- Joins a wafer robot's forearm to its upper link, and passes vacuum and three thin wires up through the joint.
- Datum: elbow axis, z 0 at the bearings' upper face.
- Bearings: preloaded pair 15 × 24 × 5, below z 0.
- Drive pulley: bore 12, z -25 to -10, key 3 × 3 × 6 at z -15. An M12 × 1 nut in its underside, z -24.5 to -21.5, clamps pulley and inner rings.
- Vacuum swivel from below: stem 4.95 across, 10 long, with an O-ring.
- Fixed pulley round the shaft: z 12 to 20, bore 19, outside 24.96. Its endless belt must pass over the shaft's top.
- Forearm: seat 24.5 across and 2 deep, its floor at z 28; four M3 screws on an 18 circle, 3 mm dowel on radius 9.
- Vacuum tube, 2.5 across, leaves sideways at z 22.7.
- Load: 3 N m tilting (estimate), 4 N m twisting.
- 60 a year.

Bearings, pulley, swivel and forearm all take their line from this shaft, so it is turned from bar in 303, which cuts cleanly and needs no plating in the vacuum's way.

From below it steps from 12 for pulley and nut to 15 for the bearings, then to a collar of 17.5 against which the nut clamps them. The 15 journal ends 0.5 inside the rings, so the pulley presses on rings, not on the step.

The top flange is 24.45 across. It fills the forearm's seat, yet is smaller than the fixed pulley, so the belt slips over both.

Vacuum enters a 5 mm bore, 14 deep, in which the swivel seals. It rises through 2.5 and turns out through the flange's rim; an M3 plug shuts the top. The wires lie in an open groove 3.2 wide, so they can be laid in from the side.

The neck of 14 under the flange takes the tilting: less its groove, 3,000 / 205 = 15 MPa.

CAD program (CadQuery, mm):

```python
"""Elbow shaft. Its flange passes through the forearm's belt. The vacuum rises through it to a socket in the flange's rim, under a set screw in thread sealant; the wires lie in a groove."""

import math
import cadquery as cq


def circle_of(radius, count, start=0):
    angles = [math.radians(start + 360 * k / count) for k in range(count)]
    return [(radius * math.cos(a), radius * math.sin(a)) for a in angles]


PLAY = 0.1  # on the diameter; the flange has half of it in the forearm's seat
SNUG = 0.02
EDGE = 0.5  # chamfer on turned edges
DOWEL_D = 3
UPPER_LINK_Z, FOREARM_Z = (915, 945), (951, 978)
ARM_BEARING, ARM_COLLAR = (15, 24, 5), 17.5  # 71802
UPPER_BELT_WIDE = 9
PULLEY_HUB = 3
PULLEY_TOP = -2 * ARM_BEARING[2] - PULLEY_HUB  # top of the pulley's toothed part; its hub stands above
PULLEY_FLANGE = 1
PULLEY_SEAT = 12
ARM_NUT_H = 3
NUT_RECESS = (24, 3.5)
KEY = 3
KEY_L = 6
KEY_Z = -15
KEY_FLOOR = 4.2
LINK_ROOF = 5
ELBOW_STEM = (14, 6)
ELBOW_FLANGE = (24.5, 7.5)
FOREARM_SCREWS = circle_of(9, 4, 45)
FOREARM_DOWEL = (-9, 0)
CORNER_WAY = 1.6
SWIVEL_BORE = (5, 14)
LEAD_IN = (0.3, 1)
SHAFT_WAYS, TUBE_SOCKET, ELBOW_PORT_Z, PLUG = (2.5, 2), 4.5, -5.3, (3, 5)  # the vacuum's way up elbow and wrist; the port counts from the elbow flange's top
WIRE_WAY = 3.2
WIRE_WAY_R = 5
BLADE_TUBE = 2.5


def pulley_width(belt_wide):
    return belt_wide + 2


def pulley_z(belt_wide):
    """Lower edge of the pulley's toothed part; its flange lies below."""
    return PULLEY_TOP - pulley_width(belt_wide)


def nut_z(belt_wide):
    return pulley_z(belt_wide) - PULLEY_FLANGE + NUT_RECESS[1]


def arm_shaft(belt_wide, above):
    """The swivel's bore enters its lower end; z from the top of its bearings, and the corners of what stands above them."""
    end, seat, journal, step, bore = nut_z(belt_wide) - ARM_NUT_H, PULLEY_SEAT / 2, ARM_BEARING[0] / 2, 0.5 - 2 * ARM_BEARING[2], SWIVEL_BORE[0] / 2
    profile = [
        (0, end + SWIVEL_BORE[1]), (bore, end + SWIVEL_BORE[1]), (bore, end + LEAD_IN[1]), (bore + LEAD_IN[0], end),
        (seat - EDGE, end), (seat, end + EDGE), (seat, step),
        (journal - EDGE, step), (journal, step + EDGE), (journal, 0), (ARM_COLLAR / 2, 0), *above, (0, above[-1][1]),
    ]
    keyway = (
        cq.Workplane("YZ", origin=(KEY_FLOOR, 0, KEY_Z))
        .slot2D(KEY_L, KEY, 90)
        .extrude(seat - KEY_FLOOR)
    )
    return cq.Workplane("XZ").polyline(profile).close().revolve(360, (0, 0), (0, 1)).cut(keyway)


top, rim, stem = FOREARM_Z[1] - UPPER_LINK_Z[1] - LINK_ROOF, (ELBOW_FLANGE[0] - PLAY / 2) / 2, ELBOW_STEM[0] / 2
under, end = top - ELBOW_FLANGE[1], nut_z(UPPER_BELT_WIDE) - ARM_NUT_H
collar = under - ELBOW_STEM[1]

port = cq.Workplane("YZ", origin=(0, 0, top + ELBOW_PORT_Z)).circle(CORNER_WAY / 2).extrude(rim)
socket = (
    cq.Workplane("YZ", origin=(rim - TUBE_SOCKET, 0, top + ELBOW_PORT_Z))
    .circle(BLADE_TUBE / 2)
    .extrude(TUBE_SOCKET)
)
groove = (
    cq.Workplane("XZ", origin=(0, rim, (end + under) / 2))
    .slot2D(under - end + 2 * WIRE_WAY, WIRE_WAY, 90)
    .extrude(rim - (WIRE_WAY_R - WIRE_WAY / 2))
)

shaft = (
    arm_shaft(UPPER_BELT_WIDE, [(ARM_COLLAR / 2, collar), (stem, collar), (stem, under), (rim, under), (rim, top - EDGE), (rim - EDGE, top)])
    .faces(">Z").workplane(origin=(0, 0, top))
    .pushPoints([(0, 0)]).hole(SHAFT_WAYS[0])
    .pushPoints([(0, 0)]).hole(PLUG[0], PLUG[1])
    .pushPoints(FOREARM_SCREWS).hole(3, ELBOW_FLANGE[1])
    .pushPoints([FOREARM_DOWEL]).hole(DOWEL_D - SNUG, ELBOW_FLANGE[1])
    .cut(port)
    .cut(socket)
    .cut(groove)
)

result = shaft
```
